- Closes the underside of a drone's all-moving tailplane at its middle, where the pivot's levers come out. It goes on from below, after the levers.
- Datum: the spar's axis at the centre line.
- Side neighbours: a rib on each side, inner faces at 66.1 mm.
- Shape: the lower half of a NACA 0010 section, chord 1,000 mm, nose 200 mm ahead. It meets the upper skin at the chord plane.
- Two lugs, 5 mm thick, lie against the ribs. Where they pass the surface, about 48 mm down, they reach 30 mm ahead and behind.
- One horn, 5 mm thick, stands from 41 to 46 mm right. Where it passes the surface, it reaches from 30 mm ahead to 80 mm behind; its rounded end, 61 mm down, reaches 84.7 mm behind.
- Two 4 mm cables come out 130 mm behind.
- All of these turn with the tailplane. Air load: about 12 N.
- 6 a year.

Because the levers are already on the spar, the cover has to slip over them from below, and every opening must be a slot that runs straight down. I press it from foam in matched tools that part in the same direction; at 12 N foam is strong enough.

The shell is 132.2 mm wide, to fill the space between the ribs, with a 3.5 mm wall. It is solid for the last 18 mm at the trailing edge, as a land for the upper skin.

The horn's slot has 0.5 mm of room on each side and runs from 36 mm ahead to 84 mm behind. That is 0.7 mm too short: the horn's rounded end, 84.7 mm behind, catches on it as the cover comes straight up. The slot must run to 88 mm behind before the tools are made. The lugs lie at the very edge, so their slots are open notches in both ends, 36 mm each way. Nothing moves against the cover, so these gaps only ease assembly. A 20 mm hole passes the cables.

The part in FreeCAD (millimetres):

```python
"""Tailplane belly."""

import math

import FreeCAD as App
import Part
from FreeCAD import Vector

CHORD = 1800
SPAR_BACK = 560
EDGE = 3  # half the thickness of a trailing edge
BELLY_WALL = 3.5  # the tailplane's, round its tight nose
LAND = 15  # least bond land at a moulded trailing edge
TAIL_ARCS = ((23, 47), (110, 22), (400, 12), (2300, 9), (10000, None))  # NACA 0010, at the wing's chord
TAIL_PLAN = (200, 1000)  # leading edge to spar, root chord
SEAM = 0.5
LEAD_HOLE = 10
TAIL_LEAD = (22, -130)
LEVER = 5
LEVER_Z = 8
PIVOT_BUSH = (14, 12, 20, 1)  # outside, length, flange diameter, flange
MAST = (20, 60, 12, 18)  # thickness, half width of its fork, the fork's prongs, and its depth under the pivot
PYLON_FACE = 33
HORN_X = PYLON_FACE + LEVER_Z
LUG_X = MAST[1] + PIVOT_BUSH[3] + 0.1
LUG_SPAN = 2 * (LUG_X + LEVER)


def sin(angle):
    return math.sin(math.radians(angle))


def cos(angle):
    return math.cos(math.radians(angle))


def block(x0, x1, y0, y1, z0, z1):
    return Part.makeBox(x1 - x0, y1 - y0, z1 - z0, Vector(x0, y0, z0))


def wing_arcs():
    """Centre, radius and the two headings of each arc of the section's lower surface. The last one aims at the trailing edge."""
    point, heading, arcs = Vector(0, SPAR_BACK, 0), 90, []
    for radius, turn in TAIL_ARCS:
        centre = point - outward(heading) * radius
        aim = Vector(0, SPAR_BACK - CHORD, -EDGE) - centre
        end = heading - turn if turn else math.degrees(math.atan2(aim.y, -aim.z) + math.acos(radius / aim.Length))
        arcs.append((centre, radius, heading, end))
        point, heading = centre + outward(end) * radius, end
    return arcs


def outward(heading):
    return Vector(0, sin(heading), -cos(heading))


def on_station(point, depth=0):
    """A point of the full-size section at the tailplane's root, whose trailing edge keeps its thickness."""
    nose, chord = TAIL_PLAN
    size = chord / CHORD
    aft = (SPAR_BACK - point.y) * size
    return Vector(0, nose - aft, point.z * size - EDGE * (1 - size) * (aft - depth) / chord)


def foil_line(depth=0):
    """The arcs of the lower surface, and the two ends of the straight line aft of them, so far under the outside."""
    edges = []
    full_depth = depth * CHORD / TAIL_PLAN[1]
    for centre, radius, start, end in wing_arcs():
        a, b, c = (on_station(centre + outward(h) * (radius - full_depth), depth) for h in (start, (start + end) / 2, end))
        edges.append(Part.Arc(a, b, c).toShape())
    tail = on_station(Vector(0, SPAR_BACK - CHORD, -EDGE) - outward(end) * full_depth, depth)
    return edges, c, tail


def foil_outline(wall=0):
    """Half a section, closed along the chord, or the room inside a skin of that wall, which reaches past the chord."""
    edges, start, tail = foil_line(wall)
    nose = Vector(0, TAIL_PLAN[0] - wall, 0)
    if wall:
        end = tail + (start - tail).normalize() * (3 * LAND)
        points = [start, end, Vector(0, tail.y + LAND, 0.5), Vector(0, nose.y, 0.5), nose]
    else:
        points = [start, tail, Vector(0, tail.y, 0), nose]
    return Part.Wire(edges + Part.makePolygon(points).Edges)


def port(x, y, d=LEAD_HOLE):
    return Part.makeCylinder(d / 2, 1200, Vector(x, y, -600))


def belly_solid(wall=0):
    """The tailplane's underside between its load ribs, or the room in it."""
    half = LUG_SPAN / 2 + (1 if wall else 0)
    return Part.Face(foil_outline(wall)).extrude(Vector(2 * half, 0, 0)).translated(Vector(-half, 0, 0))


def belly_openings():
    """For the leads, the horn and the two lugs."""
    slots = ((HORN_X, LEVER, 84), (LUG_X, 2 * LEVER, 36), (-LUG_X - 2 * LEVER, 2 * LEVER, 36))
    return [port(0, TAIL_LEAD[1], 2 * LEAD_HOLE)] + [block(x - SEAM, x + width + SEAM, -aft, 36, -200, 200) for x, width, aft in slots]


result = belly_solid()
for tool in belly_openings() + [belly_solid(BELLY_WALL)]:
    result = result.cut(tool)
Part.show(result)
```
